A toothed belt, 6 mm wide with 2 mm pitch, pulls a slide back and forth. At the end away from the motor it has to turn round something that runs freely; that is this part.

- It runs on a fixed steel pin, 5.94 mm in diameter. The pin stands on a plate (the datum) and has a 10 mm head whose underside is 18.7 mm up.
- The belt's middle runs 14 mm above the plate.
- The motor's pulley has a pitch diameter of 12.7 mm; both runs should be about parallel.
- The belt must not climb off.
- The two runs together pull with 40 N; belt speed is 200 mm/s.
- No lubrication, and no dust on the samples nearby.
- 1,600 a year.

At this load a plain bore will do in place of ball bearings. The mean pressure is 40 / (6 × 18.5) = 0.36 MPa . The belt rides on the smooth drum with its teeth, which are 0.75 mm high, so its pitch line lies at a radius of 6.12 + 0.75 + 0.25 = 7.12 mm and the bore slides at 200 × 3 / 7.12 = 84 mm/s. The product is 0.030 MPa m/s, and about 2.5 times that at the upper end, which dry acetal on steel bears in short moves. It is turned from rod with a reamed 6 mm bore.

The part fills the pin's length except for 0.1 mm at each end, so plate and head locate the belt's height and no washers are needed. The full length also spreads the off-centre pull along the bore.

The belt's track is a smooth drum, 12.2 mm across, close to the motor's pulley. On its tooth tips each run stands 0.75 mm further out here than at the motor. The two axes are over 350 mm apart, so each run leans by only 0.12° and the two stay about parallel. It is 7 mm wide for a 6 mm belt and centred 14 mm up. Flanges of 18 mm on both sides keep the belt on. The lower flange is 1 mm thick; the upper one runs on to the end. Below the lower flange the body narrows to a 10 mm hub, which acts as a spacer and saves rubbing area on the plate.

The part in FreeCAD (millimetres):

```python
"""Idler."""

import math
import FreeCAD as App
import Part
from FreeCAD import Vector

BELT2_PITCH = 2
BELT2_LAND = 0.25
BELT2_BACK = 0.38
BELT_LIFT = 14
DRIVE_TEETH = 20
BELT_R = DRIVE_TEETH * BELT2_PITCH / (2 * math.pi) + BELT2_BACK
IDLER_L = 18.5
AXLE_D = 6
BELT_T = BELT2_LAND + BELT2_BACK
DRUM_R = BELT_R - BELT_T
IDLER_FLANGES = (BELT_LIFT - 3.5, BELT_LIFT + 3.5)
IDLER = [(AXLE_D / 2, 0.1), (5, 0.1), (5, BELT_LIFT - 4.5), (9, BELT_LIFT - 4.5), (9, IDLER_FLANGES[0]), *((DRUM_R, z) for z in IDLER_FLANGES),
         (9, IDLER_FLANGES[1]), (9, IDLER_L + 0.1), (AXLE_D / 2, IDLER_L + 0.1)]

points = [Vector(r, 0, z) for r, z in IDLER]
profile = Part.Face(Part.makePolygon(points + [points[0]]))
body = profile.revolve(Vector(0, 0, 0), Vector(0, 0, 1), 360)

result = body
Part.show(result)
```
